- Lid for the open top of a hollow gantry column, one on each side of the machine. Leads run inside one of them, and screws or glue must not fall in.
- Column top: 28 mm wide, 95 mm deep, outer corners 1 mm radius.
- Datum: centre of that rectangle. Two M3 threads, 8 mm deep, lie 3 mm toward the machine's outside, 39.5 mm ahead and 39.5 mm behind.
- The other column is its mirror image.
- No load beyond a hand resting on it. Visible at eye level to a seated operator, so edges must be flush and not sharp.
- A technician removes it to reach the leads.
- 600 a year.

With only a resting hand to carry, a flat sheet is enough. I use 1.5 mm DC01 steel, laser cut to the column's own 28 x 95 mm with the same 1 mm corners. Tumbling takes the burr off the edges before the grey powder coat.

Two 3.4 mm holes take M3 screws, which leaves a technician two screws to undo. They lie 3 mm off the centre line because the threads do.

That offset does not make a left and a right part. The holes are symmetrical front to back, so turning the lid half round moves them to the other side, and one piece fits both columns. A moulded plug would need a tool for a part that a laser cuts in seconds.

The model, in OpenSCAD:

```openscad
// Column cap.

$fn = 96;

CLEAR_3 = 3.4;
SHEET = 1.5;
COLUMN_W = 28;
COLUMN_D = 95;
COLUMN_RIB = 17;
CAP_SCREW_IN = 8;
CORNER_R = 1;
eps = 0.01;

module drill(points, d, depth) {
    for (p = points)
        translate([p[0], p[1], -eps])
            cylinder(d = d, h = depth + 2 * eps);
}

module column_cap() {
    difference() {
        linear_extrude(SHEET)
            offset(r = CORNER_R)
                square([COLUMN_W - 2 * CORNER_R, COLUMN_D - 2 * CORNER_R], center = true);
        drill([for (k = [-1, 1]) [COLUMN_RIB - COLUMN_W / 2, k * (COLUMN_D / 2 - CAP_SCREW_IN)]], CLEAR_3, SHEET);
    }
}

column_cap();
```
